A hand-worn controller has a stiff flat plate strapped to the back of the hand. This part lies between plate and skin.

Positions are x across the hand and y toward the fingers, in mm, on the plate's underside.

- Four screw heads, 6 mm across and 1 mm high, stand at (±31.8, −15), (−27.5, 22) and (18.6, 21.5). They must not touch the hand.
- A fifth head of the same size at (0, 22) is turned with a key while the part is in place, and backs out by 2.5 mm.
- Palm strap slots have their inner edges at x = ±28.3, from y = −9 to 11.
- A wrist strap, 18 mm wide and centred on y = −44, comes through slots at x = ±34.5 and runs inward under the plate.
- The plate ends at y = −52 and, in its middle, at y = 33.
- Sweat and daily wear; 3,000 a year.

The part has to be soft, hold the screw heads off the skin and stay clear of two straps. I die-cut it from 5 mm self-adhesive EVA foam, so it needs no fastener.

The thickness comes from the fifth screw. Backed out, its head stands 1 + 2.5 = 3.5 mm below the plate, still inside the foam. A 7 mm hole lets the 6 mm head and the key through.

The pad is 53 mm wide, which leaves 1.8 mm to the palm strap's slots and 2.3 mm to the rear screw heads. At the front it steps round the other two heads with at least 0.5 mm to spare, so it can run on to y = 31 between them. Toward the wrist it narrows to 36 mm, where the strap runs inward from its slots.

The model, in FreeCAD:

```python
"""Hand pad. z = 0 is the face on the skin; the adhesive face, at z = 5, meets the plate's underside."""

import FreeCAD as App
import Part
from FreeCAD import Vector
from math import atan2, cos, degrees, radians, sin, tan

POSTS = [(-31.8, -15), (31.8, -15), (-27.5, 22), (18.6, 21.5)]
NOSE_HALF = 12
PAD_T, PAD_HALF, PAD_REAR, PAD_FRONT, PAD_R, PAD_HOLE = 5, 26.5, -50, 31, 8, 7  # foam keeps the screw heads off the hand
PAD_WRIST_HALF, PAD_WAIST_Y = 18, -22  # it narrows inside the wrist strap
LOCK_AT = (0, 22)


def polar(r, angle, about):
    return Vector(about[0] + r * cos(radians(angle)), about[1] + r * sin(radians(angle)), 0)


def heading(a, b):
    return degrees(atan2(b[1] - a[1], b[0] - a[0]))


def round_corner(before, corner, after):
    """Start, middle and end of the arc that rounds a corner (x, y, radius)."""
    come, go, r = heading(before, corner), heading(corner, after), corner[2]
    turn = (go - come + 180) % 360 - 180
    leg, side = r * abs(tan(radians(turn / 2))), 90 if turn > 0 else -90
    start = polar(-leg, come, corner)
    return start, polar(-r, come + side + turn / 2, polar(r, come + side, start)), polar(leg, go, corner)


def outline(corners):
    """A face from corners (x, y, radius)."""
    arcs = [round_corner(corners[k - 1], c, corners[(k + 1) % len(corners)]) for k, c in enumerate(corners)]
    edges = []
    for k, (start, middle, end) in enumerate(arcs):
        edges.append(Part.LineSegment(arcs[k - 1][2], start).toShape())
        edges.append(Part.Arc(start, middle, end).toShape())
    return Part.Face(Part.Wire(edges))


def pad_corners():
    """The front corners pass inside the screw heads."""
    (left, left_y), (right, right_y) = POSTS[2:]
    room = PAD_HOLE / 2
    return [(-PAD_HALF, PAD_WAIST_Y, PAD_R), (-PAD_WRIST_HALF, PAD_REAR, PAD_R), (PAD_WRIST_HALF, PAD_REAR, PAD_R), (PAD_HALF, PAD_WAIST_Y, PAD_R),
            (PAD_HALF, right_y - room, 4), (right - room, right_y - room, room - 0.5), (right - room, PAD_FRONT, 4),
            (-NOSE_HALF, PAD_FRONT, 10), (left + room, left_y + room, 3), (left + room, left_y - room, 3), (-PAD_HALF, left_y - 2 * room, 3)]


pad = outline(pad_corners()).extrude(Vector(0, 0, PAD_T))
hole = Part.makeCylinder(PAD_HOLE / 2, PAD_T + 2, Vector(*LOCK_AT, -1))

result = pad.cut(hole)
Part.show(result)
```
